A see-through guard door for the right side of a press. It keeps hands out and stops broken tablet pieces. Measure from the hinge line across, and from the opening's mid-height up or down.

The opening runs from -1.5 to 508.5 across and 228.5 up and down. Two hinges take M4 screws 15 mm from the hinge line, at 112, 139 and 166 above and below the middle. A magnet for the door switch takes M4 screws at 493.5 across, 23.5 and 73.5 below the middle.

A control box reaches into the opening at the free edge: it fills everything beyond 488.5 across and higher than 19.5 above the middle. The door swings outward by 180 degrees and is moved by hand many times a shift. Corrosive dust is wiped off daily. 60 a year.

Polycarbonate is my choice because the door is knocked about and carries all its fittings in drilled holes near its edges, where acrylic would crack. At 6 mm the sheet needs no frame, and the door weighs about 1.6 kg, light for two small hinges.

The pane is 504 x 451 mm, which leaves 3 mm to the opening on every side. It is routed from flat sheet, outline and holes in one holding, so it needs no tool of its own.

The control box takes the upper corner at the free edge. I cut a notch there, 20 mm wide and 209 mm high, which keeps the same 3 mm from the box. Its inner corner has a 4 mm radius, since a sharp one would start a crack.

All eight holes are 4.5 mm for M4 screws: six for the hinges and two for the magnet.

The model, in FreeCAD:

```python
"""Right pane."""

import FreeCAD as App
import Part
from FreeCAD import Vector

SIDES = (-1, 1)

CLEAR = {3: 3.4, 4: 4.5, 5: 5.5, 6: 6.6, 8: 9, 10: 11, 12: 13.5, 16: 17.5}
GAP = 3
HINGE_HOLE_X = 15
HINGE_HOLE_STEP = 27
GUARD_D = 650
TABLE_Z = 980
ROOF_Z = 1505
ROOF_FOLD = 68
GUARD_POST = 70
PANE_T = 6
PANE_Z0, PANE_Z1, PANE_HINGE_SPAN = TABLE_Z + GAP, ROOF_Z - ROOF_FOLD - GAP, 278
PANE_H, PANE_Z = PANE_Z1 - PANE_Z0, (PANE_Z0 + PANE_Z1) / 2
SIDE_BAY = GUARD_D - 2 * GUARD_POST
SWITCH_Z = 1160
SWITCH_BOLT = 25
SWITCH_OUT = 15
DESK_H = 274
DESK_D = 90
DESK_Z = 1365


def slab(w, d, r, at):
    x, y = at
    box = Part.makeBox(w, d, PANE_T, Vector(x - w / 2, y - d / 2, -PANE_T / 2))
    corners = [e for e in box.Edges if e.BoundBox.ZLength > PANE_T / 2]
    return box.makeFillet(r, corners)


def hinge_holes(span):
    return [i * span / 2 + k * HINGE_HOLE_STEP for i in SIDES for k in (-1, 0, 1)]


def pane(width):
    """x runs from the hinge line, y up from the middle."""
    sheet = Part.makeBox(width, PANE_H, PANE_T, Vector(GAP / 2, -PANE_H / 2, -PANE_T / 2))
    return sheet.cut(pane_holes([(HINGE_HOLE_X, y) for y in hinge_holes(PANE_HINGE_SPAN)]))


def pane_holes(points):
    return [Part.makeCylinder(CLEAR[4] / 2, PANE_T, Vector(x, y, -PANE_T / 2)) for x, y in points]


def side_pane():
    switch_holes = pane_holes([(SIDE_BAY - GAP / 2 - SWITCH_OUT, SWITCH_Z - PANE_Z + k * SWITCH_BOLT) for k in SIDES])
    return pane(SIDE_BAY - 2 * GAP).cut(switch_holes)


notch = slab(2 * (DESK_D - GUARD_POST + GAP), DESK_H + 2 * GAP, 4, (SIDE_BAY - GAP / 2, DESK_Z - PANE_Z))  # clears the control box

result = side_pane().cut(notch)
Part.show(result)
```
